A 124 kg inspection robot needs a beam behind its sheet skirt at each end, to back the skirt up when the robot pushes against something with up to 1,100 N. All depths count from the skirt's inner face and all widths from the robot's centre line. The beam mounts on a flat stay face 6 mm in, 134 mm wide and 44 mm high, centred 190 mm above the floor, with M6 threads at ±52 mm. Rubber pads 4 mm thick and 120 mm long, centred at ±120 mm, pass the push on. The beam also holds two M12 drop sensors pointing down, 24 mm in at ±265 mm, with nuts 18 mm across flats. Behind it turn tyres of 140 mm radius, their axles 181 mm in and 140 mm above the floor. The skirt is flat to ±300 mm. It is wet there, and 24 beams are needed a year.

The beam has to bridge from a narrow stay out to the sensors, in the 41 mm between skirt and tyre. A channel of 2 mm S235, laser cut, bent and zinc plated, does this without welding.

The web is 60 mm high and 580 mm long, so it stays on the skirt's flat part. It takes up the 2 mm between the stay and the 4 mm pads. The flanges point away from the skirt, and the stay fits between them with 6 mm above and below.

At 32 mm deep, the lower flange ends 6 mm from the tyre. It also gives the sensors their seat: two 12.4 mm holes, 20 mm behind the web's face.

If the whole push lands on one pad's outer edge, 113 mm beyond the stay's flat, the stress is 1,100 × 113 / 1,060 mm³ = 117 MPa, half the yield strength. The two mounting holes are 7.2 mm for M6, which leaves room to align the beam.

The model, in FreeCAD:

```python
"""Bumper beam, drawn in its place at the robot's front. x = 0 is the robot's centre line and z = 0 the floor; the skirt's inner face is at y = -496, and depths run from there toward +y."""

import FreeCAD as App
import Part
from FreeCAD import Vector

BODY_L = 1000  # the rear end repeats the front
SKIN_T = 2
BUMPER_L, BUMPER_H, BUMPER_D, BUMPER_T, BUMPER_Z, BUMPER_PAD = 580, 60, 32, 2, 190, 4
BUMPER_Y = BODY_L / 2 - 2 * SKIN_T - BUMPER_PAD
STAY_SCREW_X = (52, 100)
DROP_X = 265
CLEAR = {2.2: 2.4, 2.5: 2.9, 3: 3.4, 4: 4.5, 5: 5.5, 6: 6.6, 8: 9}


def rounded_bar(inset, r):
    """Bar set in from the beam's front, top and bottom, with its two long front edges rounded."""
    front = inset - BUMPER_Y
    bar = Part.makeBox(BUMPER_L, BUMPER_D - inset, BUMPER_H - 2 * inset, Vector(-BUMPER_L / 2, front, low + inset))
    edges = [e for e in bar.Edges if abs(e.CenterOfMass.x) < 1e-4 and abs(e.CenterOfMass.y - front) < 1e-4]
    return bar.makeFillet(r, edges)


def drill(shape, places, way, d, depth, over=1.0):
    """Plain holes from each place along way, with the tools running over at both ends."""
    tools = [Part.makeCylinder(d / 2, depth + 2 * over, p - way * over, way) for p in places]
    return shape.cut(tools)


BUMPER_SCREWS = [Vector(s * STAY_SCREW_X[0], -BUMPER_Y, BUMPER_Z) for s in (-1, 1)]
DROP_SPOTS = [(s * DROP_X, 20 - BUMPER_Y) for s in (-1, 1)]

low = BUMPER_Z - BUMPER_H / 2
# bends of inside radius BUMPER_T
beam = rounded_bar(0, 2 * BUMPER_T).cut(rounded_bar(BUMPER_T, BUMPER_T))
beam = drill(beam, BUMPER_SCREWS, Vector(0, 1, 0), CLEAR[6] + 0.6, BUMPER_T)
beam = drill(beam, [Vector(x, y, low + BUMPER_T) for x, y in DROP_SPOTS], Vector(0, 0, -1), 12.4, BUMPER_T)

result = beam
Part.show(result)
```
